- Task: drive the wave generator of a strain-wave gear in a robot wrist from a toothed-belt pulley.
- Distances from the shaft's inner end:
  - 0 to 5 mm: ball bearing 5 × 11 × 5 mm, inner ring about 6.9 mm across
  - 15.5 to 27.7 mm: wave generator, bore 9 mm, keyway for a 3 × 10 mm key. Two M3 set screws at 17.85 mm, one opposite the key and one a quarter turn away, counterclockwise from the key as seen from the outer end
  - 27.7 to 28.7 mm: shim, bore 8 mm
  - 28.7 to 33.7 mm: ball bearing 8 × 16 × 5 mm
  - up to 42 mm: pulley, bore 8 mm, with a 2.5 mm spring pin across it at 38.5 mm
- The generator, shim, second bearing and pulley go on from the outer end.
- Torque: 0.5 N m rated, 1.12 N m at peak. Speed: up to 4,517 rpm.
- 300 a year.

Everything but the small bearing slides on from the outer end, so the diameters step down that way: a 12 mm collar, 9 mm for the generator, 8 mm for bearing and pulley. The collar is 2 mm thick and stops the generator at 15.5 mm.

Behind the collar a 6.6 mm neck ends in a shoulder for the small bearing. It touches only the inner ring. The nose beyond it is 5 mm.

The material is 42CrMo4, turned from bar. The three seats are ground, because the shaft runs fast. Torque flows only from pulley to generator. In the 8 mm part 1.12 N m gives about 11 MPa before the pin hole's effect, so strength is ample.

The key seat is 1.8 mm deep. Two flat seats, 3.1 mm across and 0.5 mm deep, take the set screws' tips, so that these hold the generator lengthwise and raise no burr on the ground seat.

The model, in build123d:

```python
"""Bend input shaft. Its inner end, from which the brief measures, lies at z = 18.5; z grows toward the outer end."""

import math
from typing import NamedTuple
from build123d import *

JOURNAL = 0.006  # a shaft's oversize in a bearing, k5
PITCH = {3: 0.5, 4: 0.7, 5: 0.8, 6: 1, 8: 1.25, 10: 1.5, 12: 1.75}
TAP_DRILL = {3: 2.5, 4: 3.3, 5: 4.2, 6: 5, 8: 6.8, 10: 8.5, 12: 10.2}
CLEAR = {3: 3.4, 4: 4.5, 5: 5.5, 6: 6.6, 8: 9, 10: 11, 12: 13.5}
DRILL_POINT = math.tan(math.radians(20))


def tangents(circles, inset=0.0):
    """An outline is a taut band round circles (x, y, r), counterclockwise; r < 0 is a hollow. Gives each arc as (centre, r, first angle, last angle)."""
    normals = []
    for (x0, y0, r0), (x1, y1, r1) in zip(circles, [*circles[1:], circles[0]]):
        normals.append(math.atan2(y1 - y0, x1 - x0) - math.acos((r0 - r1) / math.hypot(x1 - x0, y1 - y0)))
    arcs = []
    for k, (x, y, r) in enumerate(circles):
        first = normals[k - 1]
        turn = (normals[k] - first) % math.tau if r > 0 else -((first - normals[k]) % math.tau)
        radius = max(r - inset, min(r, 1)) if r > 0 else r - inset
        back = (radius - r + inset) / math.cos(turn / 2) if radius != r - inset else 0
        arcs.append(((x - back * math.cos(first + turn / 2), y - back * math.sin(first + turn / 2)), radius, first, first + turn))
    return arcs


def outline(circles, z=0.0):
    """The face inside the band, at height z."""
    if len(circles) == 1:
        return Face(Wire.make_circle(circles[0][2], Plane((*circles[0][:2], z), x_dir=(1, 0, 0))))
    arcs = [[(x + r * math.cos(t), y + r * math.sin(t), z) for t in (a, (a + b) / 2, b)] for (x, y), r, a, b in tangents(circles)]
    edges = [e for arc, after in zip(arcs, [*arcs[1:], arcs[0]]) for e in (Edge.make_three_point_arc(*arc), Edge.make_line(arc[2], after[0]))]
    return Face(Wire(edges))


def polar(r, angle, about=(0, 0)):
    return about[0] + r * math.cos(math.radians(angle)), about[1] + r * math.sin(math.radians(angle))


def bolt_circle(d, count, start=0, about=(0, 0)):
    return [polar(d / 2, start + 360 * k / count, about) for k in range(count)]


def prism(circles, z0, z1, on=Plane.XY):
    return on * Solid.extrude(outline(circles, z0), (0, 0, z1 - z0))


def turned(profile, on=Plane.XY):
    """A body of revolution from its half section (r, z); a third number chamfers that corner."""
    return on * Solid.revolve(Face(Wire.make_polygon([(r, 0, z) for r, z in chamfered(profile)])), 360, Axis.Z)


def chamfered(profile):
    points = []
    for k, (r, z, *size) in enumerate(profile):
        for other in (profile[k - 1], profile[(k + 1) % len(profile)]) if size else ():
            share = size[0] / math.dist((r, z), other[:2])
            points.append((r + (other[0] - r) * share, z + (other[1] - z) * share))
        points += [] if size else [(r, z)]
    return points


def behind(plane, depth=0.0):
    """The plane that looks the other way, so far under this one; its x stays, its y turns round."""
    return Plane(plane.origin - plane.z_dir * depth, x_dir=plane.x_dir, z_dir=-plane.z_dir)


def shifted(plane, x=0.0, y=0.0, z=0.0, turn=0.0):
    return Plane(plane.location * Pos(x, y, z) * Rot(0, 0, turn))


class Holes(NamedTuple):
    """A pattern of like holes in a face. kind: drilled, tapped, reamed or flat (a counterbore); through: depth is the wall's thickness."""
    name: str
    on: Plane
    at: list
    d: float
    depth: float
    kind: str = "drilled"
    through: bool = False
    above: float = 0  # metal that stands above the face
    spare: float = 1.5  # how much deeper than a reamer its drill goes

    @property
    def drilled(self):
        """Diameter and depth of the drill."""
        if self.kind == "tapped":
            return TAP_DRILL[self.d], self.depth + (0.5 if self.through else min(3 * PITCH[self.d], 3.5))
        if self.kind == "reamed":
            return round(self.d - (0.2 if self.d < 13 else 0.5), 1), self.depth + self.spare
        return self.d, self.depth + 0.5 * self.through

    def cutters(self):
        core, deep = self.drilled
        tip = [(core / 2, -deep), (0, -deep - (self.kind != "flat") * DRILL_POINT * core / 2)]
        wall = [(self.d / 2, -self.depth), (core / 2, -self.depth)] if core != self.d else []
        tool = turned([(0, self.above + 0.5), (self.d / 2, self.above + 0.5), *wall, *tip])
        return [place * tool for place in self.places()]

    def from_behind(self):
        """The same through holes, drilled from the wall's other side."""
        return self._replace(on=behind(self.on, self.depth), at=[(x, -y) for x, y in self.at])

    def slip_fit(self, on, depth, through=False):
        """The holes in the mating piece that slide onto the dowels in these."""
        return Holes("dowel hole", on, self.at, self.d + 0.02, depth + 0.5 * through, "reamed", through)

    def places(self, up=0.0):
        return [self.on.location * Pos(x, y, up) for x, y in self.at]

    def threads(self):
        return [{"male": False, "d": self.d, "pitch": PITCH[self.d], "from": list(a.position), "to": list(b.position)} for a, b in zip(self.places(), self.places(-self.depth))]


class Seat(NamedTuple):
    """A milled face, bore or pocket from top down to floor, as heights over its plane. free: what is open there before; lead: chamfer at the top."""
    name: str
    on: Plane
    shape: list
    top: float
    floor: float
    free: list = None
    lead: float = 0
    fit: bool = False

    def cutters(self):
        if not self.lead:
            return [prism(self.shape, self.floor, self.top + 0.5, self.on)]
        (x, y, r), = self.shape
        return [turned([(0, self.floor), (r, self.floor), (r, self.top - self.lead), (r + self.lead, self.top), (0, self.top)], shifted(self.on, x, y))]


def machine(*features):
    """Cuts seats and holes from the part that is being built."""
    add([cutter for feature in features for cutter in feature.cutters()], mode=Mode.SUBTRACT, clean=False)


def radial(z, r, turn=0):
    """The plane of a set screw that lies along x, or is turned from there."""
    return Plane((*polar(r, turn), z), x_dir=(*polar(1, turn + 90), 0), z_dir=(*polar(1, turn), 0))


KEY_LENGTH = 10
KEY_OUT = {3: 1.2, 4: 1.5, 5: 2, 6: 2.5}


def key_outline(key):
    return [(0, side * (KEY_LENGTH - key) / 2, key / 2) for side in (-1, 1)]


def key_seat(key, shaft, z):
    """For a parallel key whose middle lies at z, toward +y."""
    return Seat("key seat", radial(z, shaft / 2, 90), key_outline(key), 0.1, KEY_OUT[key] - key)


BEARINGS = {"685": (5, 11, 5), "MR117": (7, 11, 3), "687": (7, 14, 5), "607": (7, 19, 6), "688": (8, 16, 5), "688 2RS": (8, 16, 5), "3901": (12, 24, 10), "6902": (15, 28, 7), "6002": (15, 32, 9),
            "6806": (30, 42, 7), "RB3010": (30, 55, 10), "6807": (35, 47, 7), "6812": (60, 78, 10), "6812 2RS": (60, 78, 10), "6816": (80, 100, 10)}
PULLEY_WIDTH = 12
PULLEY_PIN = 8.5
CROSS_D = 8
HUB_PIN = 2.5


def pin_hole(d, z):
    """For the spring pin through a hub or shaft of that diameter."""
    return Holes("pin hole", radial(z, d / 2), [(0, 0)], HUB_PIN, d, through=True)


WRIST_HALF = 48
CROSS_PULLEY = WRIST_HALF + 0.5
CROSS_END = CROSS_PULLEY + PULLEY_WIDTH
CROSS_R = (CROSS_D + JOURNAL) / 2
PULLEY_PIN_HOLE = pin_hole(CROSS_D, CROSS_PULLEY + PULLEY_PIN)
CUP_WASHER = 2
SET_SCREW_SINK = 0.5
CUP_SCREW = 4  # the cups drive by friction under these screws, drawn to 4.5 N m, and are ordered with their bosses drilled to suit
GENERATOR_SHIM = (8.05, 10.5, 1)


class CupSet(NamedTuple):
    """A component set, built into the wrist's own housings and bearings. z = 0 is the circular spline's face toward the cup, which hangs below.
    The wave generator is fitted with its hub inside the cup."""
    name: str
    size: int
    d: float
    width: float
    circle: float
    pitch: float
    cup: float  # down to the output face
    boss: float
    bore: float
    boss_circle: float
    boss_screws: int
    hub: float
    hub_length: float
    shaft: float
    key: int

    @property
    def wall(self):
        return 0.012 * self.pitch

    @property
    def boss_thickness(self):
        return 7 * self.wall

    @property
    def plug(self):
        return self.width - 0.3

    def spline_threads(self, on, depth):
        return Holes("spline screws", on, bolt_circle(self.circle, 12, 15), 3, depth, "tapped")

    def boss_threads(self, on, depth, through=False):
        return Holes("flexspline screws", on, bolt_circle(self.boss_circle, self.boss_screws, 180 / self.boss_screws), CUP_SCREW, depth, "tapped", through)

    @property
    def generator(self):
        return Pos(0, 0, self.plug) * Rot(0, 180, 0)

    def set_holes(self):
        z = (self.width + self.plug + self.hub_length) / 2
        return [Holes("set screw", radial(z, self.hub / 2, turn), [(0, 0)], 3, (self.hub - self.shaft) / 2 + 0.5, "flat") for turn in (0, -90)]

    def set_screw_seats(self, on):
        """In the input shaft of a set that lies on this plane."""
        return [Holes("set screw seat", Plane(on.location * self.generator * hole.on.offset((self.shaft - self.hub) / 2).location), [(0, 0)], 3.1, SET_SCREW_SINK, "flat") for hole in self.set_holes()]

    def washer_profile(self):
        return [(self.bore / 2 + 0.05, 0), (self.boss / 2 - 0.1, 0, 0.5), (self.boss / 2 - 0.1, CUP_WASHER, 0.2), (self.bore / 2 + 0.05, CUP_WASHER)]

    def washer_holes(self):
        return clearance(self.boss_threads(Plane.XY, 0), CUP_WASHER)


BEND_SET = CupSet("Bend", 20, 70, 7.5, 62, 50.8, 21.3, 32, 16, 24, 8, 20.9, 5, 9, 3)  # 25 N m, 56 at start and stop, 6500 rpm


def clearance(threads, grip):
    """The holes in a flange so thick that lies on these threads."""
    return Holes(threads.name, threads.on.offset(grip), threads.at, CLEAR[threads.d], grip, through=True)


def make_turned(profile, *features):
    with BuildPart() as piece:
        add(turned(profile))
        machine(*features)
    return piece.part


BEND_SPLINE = 39
BEND_ON = Plane.XY.offset(BEND_SPLINE)
BEND_PILOT_END = 23.5
BEND_INPUT_BEARINGS = BEND_PILOT_END - BEARINGS["685"][2], BEND_SPLINE + BEND_SET.plug + GENERATOR_SHIM[2]  # where the two begin: the small one at the shaft's inner end, the other behind the shim
BEND_COLLAR, BEND_SHAFT_STEP = BEND_SPLINE - BEND_SET.hub_length, BEND_SPLINE + BEND_SET.plug - 0.1
BEND_NOSE_R, BEND_HUB_R = (BEARINGS["685"][0] + JOURNAL) / 2, BEND_SET.shaft / 2 - 0.005
BEND_SHAFT_PROFILE = [(0, BEND_INPUT_BEARINGS[0]), (BEND_NOSE_R, BEND_INPUT_BEARINGS[0], 0.3), (BEND_NOSE_R, BEND_PILOT_END), (3.3, BEND_PILOT_END), (3.3, BEND_COLLAR - 2),
                      (6, BEND_COLLAR - 2, 0.3), (6, BEND_COLLAR), (BEND_HUB_R, BEND_COLLAR), (BEND_HUB_R, BEND_SHAFT_STEP), (CROSS_R, BEND_SHAFT_STEP), (CROSS_R, CROSS_END, 0.4), (0, CROSS_END)]
BEND_KEY_SEAT = key_seat(BEND_SET.key, BEND_SET.shaft, (BEND_COLLAR + BEND_SHAFT_STEP) / 2)
BEND_SHAFT_HOLES = [PULLEY_PIN_HOLE.from_behind(), *BEND_SET.set_screw_seats(BEND_ON)]

result = make_turned(BEND_SHAFT_PROFILE, BEND_KEY_SEAT, *BEND_SHAFT_HOLES)
```
